The back of a model aircraft's removable wing rests on this part. Datum: the middle of the wing's rear cross tube, above the boom's centreline.

The boom is 9.525 mm square, with its axis 19.7 mm below. The part must be lockable anywhere along 38 mm of it, with no holes in the boom. The cross tube is 6.35 mm in diameter, square to the boom, and rises 8.35 degrees to each side. The wing's underside lies 2.5 mm above the tube's axis, so the tube beds 0.7 mm into the foam, and falls about 8.5 degrees toward the trailing edge.

Two rubber bands, 3.2 mm wide, hold the wing. They come down behind its trailing edge 36.5 mm to each side, where the edge is about 9.5 mm aft of the tube, and pull up with 10 N each. Net lift here is 5 N at 3 g.

Two 1.2 mm control wires also need support against buckling, 21 mm ahead, 21.1 mm to each side and 23.7 mm below the datum. They are threaded through with a slight bend. 50 a year.

Clamp, cradle, band hooks and wire eyes all meet here, so I sinter them as one piece in PA12, with the boom's bore upright in the build.

The sleeve is 18 mm long with a 9.8 mm bore, slit 1.2 mm wide underneath. An M2 screw through two ears below the boom pinches it, so it locks anywhere without a hole.

Two arms rise at the tube's angle. Their 6.55 mm grooves are open at the top: the tube drops in by hand and can lift out in a crash. About 1.4 mm of wall lies under the groove, and a 2.4 mm web ties the arms to the sleeve.

Each band hooks on a 4 mm knob with a 6.5 mm head. A ledge 6 mm wide supports the wing's edge above the knob, so most of the band's pull is taken up there and does not bend the arm.

Slender arms carry the wire eyes. Their 2.4 mm holes are flared at both ends to let the bend through.

The model, in build123d:

```python
"""Rear saddle.

The origin is on the boom's axis, 19.7 mm below the brief's datum and 0.3 mm aft of it: x to the right, y forward, z up.
A station is a distance aft of the aircraft's nose. The joiner is the wing's cross tube.
"""

import math
from build123d import *

SLEEVE, SLEEVE_BORE, SLEEVE_R, LEAD_IN = 12.6, 9.8, 1.2, 0.4
BOLT_HOLE = 2.2
TRAP_FLATS = 4.1
TRAP_D = 7.2
TRAP_H = 2
WING_T = 2
WING_STATION, WING_HEIGHT = 535, 21  # trailing edge at the root
DIHEDRAL, SWEEP, WING_SLOPE = 8, 2.4, 8.6  # the slope of the flat back gives 2 degrees of incidence
WING_FLAT, CAMBER_R, CAMBER_ANGLE, WING_NOSE = 155, 260, 25.5, 16  # 7% camber
ROD_D = 5
ROD_INSET = 8
JOINER_D = 6.35
CAP_T = 0.3
SADDLE_ARM_D, SADDLE_WEB, SADDLE_SLEEVE, SADDLE_MIDDLE = 9.2, 2.4, 18, {"front": 1.5, "rear": -4.5}  # the sleeve's middle, aft of the joiner
PINCH_Z, PINCH_SLIT, GROOVE_PLAY, LEDGE_W = -8.6, 1.2, 0.2, 6
FRONT_KNOB_X, REAR_KNOB_X, KNOB_D, KNOB_NECK, KNOB_HEAD_D, KNOB_HEAD_T, ARM_OVERHANG = 29, 36.5, 4, 3.4, 6.5, 1.5, 4.5
BAND_D = 1.5  # the bands are flat, 3.2 x 1.1, and pull about 10 N each at over three times their length; taken as round here
ROD_Z = -4
GUIDE_ARM_D = (4.4, 2.8)
EYE_D, EYE_L, EYE_HOLE, EYE_FLARE = 5.2, 3.6, 2.4, 0.6  # flared, so that a rod's kink threads through
SADDLE_EYES = (516.5, 506, 21.1)
UP = (Align.CENTER, Align.CENTER, Align.MIN)
DOWN = (Align.CENTER, Align.CENTER, Align.MAX)


def at(x, station, z):
    return Pos(x, -station, z)


def point(place, x=0, y=0, z=0):
    return (place * Pos(x, y, z)).position


WING_ARC = (CAMBER_R + WING_T / 2) * math.radians(CAMBER_ANGLE)
WING_GIRTH = WING_FLAT + WING_ARC + WING_NOSE
ROD_DROP = -ROD_D / 2
PANEL = {side: at(0, WING_STATION, WING_HEIGHT) * Rot(0, 0, -side * SWEEP) * Rot(0, -side * DIHEDRAL, 0) * Rot(WING_SLOPE, 0, 0) for side in (1, -1)}


def section_at(girth, side=1):
    """The place on a panel's underside, so far round from the trailing edge: y along the sheet, z square to it."""
    turn = min(max(girth - WING_FLAT, 0), WING_ARC) / WING_ARC * CAMBER_ANGLE
    straight = min(girth - WING_FLAT, 0) + max(girth - WING_FLAT - WING_ARC, 0)
    return Pos(0, WING_FLAT, -CAMBER_R) * Rot(-turn, 0, 0) * Pos(0, straight, CAMBER_R)


def span_for(girth, lift, x=0):
    """How far out on the right panel the point of that section lies that is x from the middle."""
    a, b = (point(PANEL[1] * section_at(girth), u, 0, lift).X for u in (0, 1))
    return (x - a) / (b - a)


def wing_point(girth, lift, x):
    p = point(PANEL[1] * section_at(girth), span_for(girth, lift, abs(x)), 0, lift)
    return Vector(x, p.Y, p.Z)


ROD_GIRTH = {"front": WING_GIRTH - ROD_INSET, "rear": ROD_INSET}
ROD_ROOT = {end: wing_point(girth, ROD_DROP, 0) for end, girth in ROD_GIRTH.items()}
ROD_SKEW = {"front": 0, "rear": SWEEP}  # the rear rod runs square to the boom
ROD_AT = {end: {side: PANEL[side] * section_at(girth) * Pos(side * span_for(girth, ROD_DROP), 0, ROD_DROP) * Rot(0, 0, side * ROD_SKEW[end]) for side in (1, -1)} for end, girth in ROD_GIRTH.items()}
SPAN_WAY = {end: point(ROD_AT[end][1], 1) - root for end, root in ROD_ROOT.items()}  # along the right rod
SADDLE_STATION = {end: round(-root.Y) for end, root in ROD_ROOT.items()}
SADDLE_WAY = {"front": 1, "rear": -1}  # the way that its knobs point
KNOB_X = {"front": FRONT_KNOB_X, "rear": REAR_KNOB_X}


def knob_seat(end, side):
    """Where a band lies on the axis of its knob: just outside the wing's edge."""
    x = side * KNOB_X[end]
    edge = wing_point(WING_GIRTH + CAP_T if end == "front" else 0, 0, x)
    return Vector(x, edge.Y + SADDLE_WAY[end] * (BAND_D / 2 + 0.1), wing_point(ROD_GIRTH[end], ROD_DROP, x).Z - SADDLE_ARM_D / 2)


def sleeve(y0, y1, bolts=()):
    """A square sleeve along y, with a boss for a nut under each bolt."""
    with BuildPart() as part:
        with BuildSketch(Plane.XZ.offset(-y1)):
            RectangleRounded(SLEEVE, SLEEVE, SLEEVE_R)
        extrude(amount=y1 - y0)
        for y in bolts:
            with Locations((0, y, -SLEEVE / 2)):
                Cylinder(TRAP_D / 2, TRAP_H, align=DOWN)
    return part.part


def boom_way(y0, y1, bolts=(), mouths=(1, -1)):
    """What a sleeve gives up: the bore with its lead-ins, the bolt holes and the nuts' traps."""
    with BuildPart() as part:
        with BuildSketch(Plane.XZ.offset(-y1)):
            Rectangle(SLEEVE_BORE, SLEEVE_BORE)
        extrude(amount=y1 - y0)
        for way in mouths:
            with BuildSketch(Plane((0, y1 if way > 0 else y0, 0), x_dir=(1, 0, 0), z_dir=(0, -way, 0))):
                Rectangle(SLEEVE_BORE + 2 * LEAD_IN, SLEEVE_BORE + 2 * LEAD_IN)
            extrude(amount=LEAD_IN, taper=45)
        for y in bolts:
            with Locations((0, y, 0)):
                Cylinder(BOLT_HOLE / 2, SLEEVE)
            with BuildSketch(Plane.XY.offset(-SLEEVE / 2)):
                with Locations((0, y)):
                    RegularPolygon(TRAP_FLATS / 2, 6, major_radius=False)
            extrude(amount=-TRAP_H)
    return part.part


def bar(a, b, d):
    """A round bar from a to b."""
    a, b = Vector(a), Vector(b)
    return Solid.make_cylinder(d / 2, (b - a).length, Plane(a, z_dir=b - a))


def flared_hole(centre, along, d, length, flare):
    """A hole with a 45 degree mouth at each end."""
    with BuildPart() as part:
        with BuildSketch(Plane.XZ):
            Polygon((0, 0), (d / 2, 0), (d / 2, length / 2 - flare), (d / 2 + flare, length / 2), (0, length / 2), align=None)
        revolve(axis=Axis.Z)
        mirror(about=Plane.XY)
    return Plane(Vector(centre), z_dir=along).location * part.part


def guide_arms(eyes, origin):
    """Two tapered arms with an eye for each pushrod, on a sleeve whose origin is at that station."""
    root, eye = Vector(SLEEVE / 2 - 1.5, origin - eyes[0], ROD_Z), Vector(eyes[2], origin - eyes[1], ROD_Z)
    along = Vector(0, EYE_L / 2, 0)
    with BuildPart() as part:
        add(Solid.make_cone(GUIDE_ARM_D[0] / 2, GUIDE_ARM_D[1] / 2, (eye - root).length - EYE_HOLE / 2, Plane(root, z_dir=eye - root)))
        add(bar(eye - along, eye + along, EYE_D))
        add(flared_hole(eye, along, EYE_HOLE, EYE_L, EYE_FLARE), mode=Mode.SUBTRACT)
        add(bar(eye - along, eye - along * 3, EYE_HOLE + 2 * EYE_FLARE), mode=Mode.SUBTRACT)
        mirror(about=Plane.YZ)
    return part.part


end = "rear"

way, shift, along = SADDLE_WAY[end], Vector(0, SADDLE_STATION[end], 0), SPAN_WAY[end]
root, reach, middle = ROD_ROOT[end] + shift, KNOB_X[end] + ARM_OVERHANG, -SADDLE_MIDDLE[end]
y0, y1 = middle - SADDLE_SLEEVE / 2, middle + SADDLE_SLEEVE / 2
tip, rod = root + along * reach, Pos(shift) * ROD_AT[end][1]
with BuildPart() as half:
    add(bar(root - along * 2, tip, SADDLE_ARM_D))
    with BuildSketch(Plane(root, x_dir=(along.X, along.Y, 0), z_dir=(along.Y, -along.X, 0))):
        Polygon((-1, 0), (-1, 2 - root.Z), (SLEEVE / 2 - 0.5, 2 - root.Z), (reach - 1.5, tip.Z - root.Z - SADDLE_ARM_D / 2 - 1), (reach - 1.5, tip.Z - root.Z), align=None)
        if end == "front":  # lightening hole
            with Locations((SLEEVE / 2 + 2, -10)):
                Circle(3.5, mode=Mode.SUBTRACT)
    extrude(amount=SADDLE_WEB / 2, both=True)
    seat = knob_seat(end, 1) + shift
    neck = seat + Vector(0, way * (KNOB_NECK - BAND_D / 2), 0)
    add(bar((seat.X, root.Y + seat.X * along.Y / along.X, seat.Z), neck, KNOB_D))
    add(bar(neck, neck + Vector(0, way * KNOB_HEAD_T, 0), KNOB_HEAD_D))
    with Locations(rod * Pos(0, 0, 0.5)):
        Box(4 * reach, SADDLE_ARM_D + 1, SADDLE_ARM_D, align=UP, mode=Mode.SUBTRACT)
    with BuildSketch(Plane(rod * Plane.YZ.offset(KNOB_X[end] / along.X).location)):  # a ledge bears the wing's edge under the band, and braces the knob
        lip, edge = JOINER_D / 2 + 2 * GROOVE_PLAY, ROD_INSET - 0.5
        corners = ((0, 0.5 - SADDLE_ARM_D / 2), (edge, 0.5 - SADDLE_ARM_D / 2), (edge, -ROD_DROP), (lip + 2, -ROD_DROP), (lip, 0))
        Polygon(*[(way * y, z) for y, z in corners[::way]], align=None)
    extrude(amount=LEDGE_W / 2, both=True)
    lift = Vector(0, 0, GROOVE_PLAY / 2)
    add(bar(root - along * 5 + lift, tip + along + lift, JOINER_D + GROOVE_PLAY), mode=Mode.SUBTRACT)
    split(bisect_by=Plane.YZ)
with BuildPart() as part:
    add(half.part)
    mirror(about=Plane.YZ)
    add(sleeve(y0, y1))
    if end == "rear":
        add(guide_arms(SADDLE_EYES, SADDLE_STATION[end]))
    with BuildSketch(Plane.YZ):  # ears
        with Locations((middle, PINCH_Z)):
            Circle(TRAP_D / 2)
            Rectangle(TRAP_D, -PINCH_Z - SLEEVE_BORE / 2, align=(Align.CENTER, Align.MIN))
    extrude(amount=SLEEVE / 2, both=True)
    with BuildSketch(Plane.YZ.offset(SLEEVE / 2)):  # the nut's trap
        with Locations((middle, PINCH_Z)):
            Circle(TRAP_D / 2)
            RegularPolygon(TRAP_FLATS / 2, 6, major_radius=False, rotation=90, mode=Mode.SUBTRACT)
    extrude(amount=TRAP_H)
    add(bar((-SLEEVE, middle, PINCH_Z), (SLEEVE, middle, PINCH_Z), BOLT_HOLE), mode=Mode.SUBTRACT)
    add(boom_way(y0, y1), mode=Mode.SUBTRACT)
    with Locations((0, middle, 0)):
        Box(PINCH_SLIT, SADDLE_SLEEVE, 2 * SLEEVE, align=DOWN, mode=Mode.SUBTRACT)

result = part.part
```
